- Gives a robotic mower's drive wheel its grip on wet grass and soil.
- The wheel's rim is of glass-filled nylon, 156 across and 36 wide. Its inner edge has a flange 161 across and 2.5 thick.
- Six ribs stand about 1.2 proud of the rim, 3.4 wide, along 25 of its width.
- The axle is 95 above the ground.
- A fixed arch passes at radius 103 when the body is pushed over.
- Drive torque 3 N m, 6 N m at peak; load 45 N, briefly 95 N.
- Turns on the spot, at up to 25 rpm.
- Outdoors all season.
- 40,000 a year, two per mower.

Grip on soft ground needs lugs that dig in, and 6 N m must not turn the tyre on its rim. I mould TPE directly over the wheel. It bonds there, and the six ribs key it: 6 N m is about 13 N per rib, or 0.4 MPa, even if the bond fails.

The band is 8 thick, and lugs 9 high bring the radius to 95. They stand in two rows of 24, each 10 long at its foot, staggered by half a pitch. A lug meets the ground every 12 mm instead of every 25, so the wheel rolls more evenly.

The stagger also makes the tool simple. Each lug narrows toward its own face and draws off along the axle. Fingers from the opposite half pass between the other row's lugs to form its back. No slides are needed.

CAD program (CadQuery, mm):

```python
"""Tyre. The axle lies along z, and z = 0 is the mower's middle."""

import cadquery as cq

WHEEL_R = 95
TYRE_IN, TYRE_OUT = 147, 183  # z of the tyre's faces
RIM_R = 78
TREAD_R = 86
LUGS = 24
LUG_L = 11
LUG_HALF = (4.4, 1.8)
TYRE_MID = (TYRE_IN + TYRE_OUT) / 2
LUG_AT = 9.5
LUG_ROWS = ((TYRE_OUT, -1, LUG_AT), (TYRE_IN, 1, LUG_AT + 180 / LUGS))  # face, way inward, first lug's angle


def around(shape, count, start=0):
    return [shape.rotate((0, 0, 0), (0, 0, 1), start + k * 360 / count) for k in range(count)]


def rim_keys():
    """Six ribs by which the rim drives the tyre."""
    return (
        cq.Workplane("XY", origin=(0, 0, TYRE_IN + 2))
        .polarArray(RIM_R - 0.5, 0, 360, 6)
        .rect(4, 3.4)
        .extrude(TYRE_OUT - 8 - (TYRE_IN + 2), taper=0.7)
    )


def lug_section(root_z, tip_z, root, tip, reach=WHEEL_R):
    return cq.Wire.makePolygon(
        [
            cq.Vector(TREAD_R - 1, -root, root_z),
            cq.Vector(reach, -tip, tip_z),
            cq.Vector(reach, tip, tip_z),
            cq.Vector(TREAD_R - 1, root, root_z),
        ],
        close=True,
    )


def lug_back(face, way):
    """A lug's inner end, where it is widest."""
    return lug_section(face + way * LUG_L, face + way * (LUG_L - 2.5), *LUG_HALF)


def lug(face, way):
    front = lug_section(face + way * 0.5, face + way * 2, 3.3, 0.9, WHEEL_R - 0.4)
    return cq.Solid.makeLoft([lug_back(face, way), front], True)


tyre = (
    cq.Workplane("XZ")
    .polyline(
        [
            (RIM_R + 2.5, TYRE_IN),
            (TREAD_R - 0.6, TYRE_IN),
            (TREAD_R - 0.2, TYRE_IN + 0.4),
            (TREAD_R, TYRE_MID),
            (TREAD_R - 0.2, TYRE_OUT - 0.4),
            (TREAD_R - 0.6, TYRE_OUT),
            (RIM_R, TYRE_OUT),
            (RIM_R + 0.3, TYRE_IN + 2.5),
            (RIM_R + 2.5, TYRE_IN + 2.5),
        ]
    )
    .close()
    .revolve(360, (0, 0, 0), (0, 1, 0))
)
lugs = [each for face, way, start in LUG_ROWS for each in around(lug(face, way), LUGS, start)]
tyre = tyre.union(cq.Workplane("XY").newObject(lugs))
tyre = tyre.cut(rim_keys())

result = tyre
```
